In a rotary encoder that turns at up to 3000 rpm, a glass disc has to be mounted on a small steel shaft so that it runs flat and can be shifted by a few hundredths of a millimetre to centre its track before it is fixed. The shaft steps from 8 mm down to 7.025 at the datum and ends 6.5 mm further on, where a 7 mm screw head must bear on it alone. A bearing's inner ring, 10.6 mm outside, ends at the datum and needs backing against 14 N; the fixed housing has a 13.6 mm opening and a face 1 mm beyond the datum. The disc is 40 mm across and 1 thick with a 12 mm bore, and its near face lies at 3.5 mm. Yearly need: 30,000.

The disc's flatness depends on its seat being square to the bore, so both are cut in one chucking. Brass C360 turns cleanly and presses onto steel without galling.

The bore is 7.00 on a 7.025 shaft, and the hub is pressed down to the step. Its first 1.8 mm is 10 across, which passes through the housing's opening and backs the bearing's inner ring without reaching the seal. There it widens to an 18 mm flange, 0.8 clear of the housing's face, and the flange's far side is the disc's seat at 3.5.

The spigot for the disc is 11.9 across. The 0.1 of play is deliberate: the disc is nudged until its track runs true, then glued. The hub ends at 6.0, half a millimetre below the shaft's end, so the screw head never touches it.

The model, in CadQuery:

```python
"""Disc hub. Pressed down to the encoder shaft's step, it also backs the bearing's inner ring against the preload.
The step, which is the brief's datum, lies at z = 7.5 here, and +z points to the shaft's end."""

import cadquery as cq

SHORT_LEAD = 0.3
LEG_H = 5.5
DECK_T = 3
DECK = LEG_H + DECK_T
LIP_T = 1
DISC_BORE = 12
DISC_Z = 11
DISC_PLAY = 0.1
SPINDLE_END = 14

SMALL_SEAT = DECK - LIP_T
HUB_BORE, HUB_FLANGE_R, HUB_FLANGE_Z, SHOULDER_R = 7, 9, DECK + 0.8, 5
DISC_SEAT_R, HUB_TOP = (DISC_BORE - DISC_PLAY) / 2, SPINDLE_END - 0.5  # the centre screw bears on the encoder shaft alone
HUB_DISC_SIDE = [(DISC_SEAT_R - SHORT_LEAD, HUB_TOP), (DISC_SEAT_R, HUB_TOP - SHORT_LEAD), (DISC_SEAT_R, DISC_Z), (HUB_FLANGE_R, DISC_Z)]
HUB_BEARING_SIDE = [(SHOULDER_R, SMALL_SEAT), (SHOULDER_R, HUB_FLANGE_Z), (HUB_FLANGE_R, HUB_FLANGE_Z)]
HUB_LEAD = 0.15

result = (
    cq.Workplane("XZ")
    .polyline([(HUB_BORE / 2, HUB_TOP), *HUB_DISC_SIDE, *HUB_BEARING_SIDE[::-1], (HUB_BORE / 2 + HUB_LEAD, SMALL_SEAT), (HUB_BORE / 2, SMALL_SEAT + HUB_LEAD)])
    .close()
    .revolve(360, (0, 0, 0), (0, 1, 0))
)
```
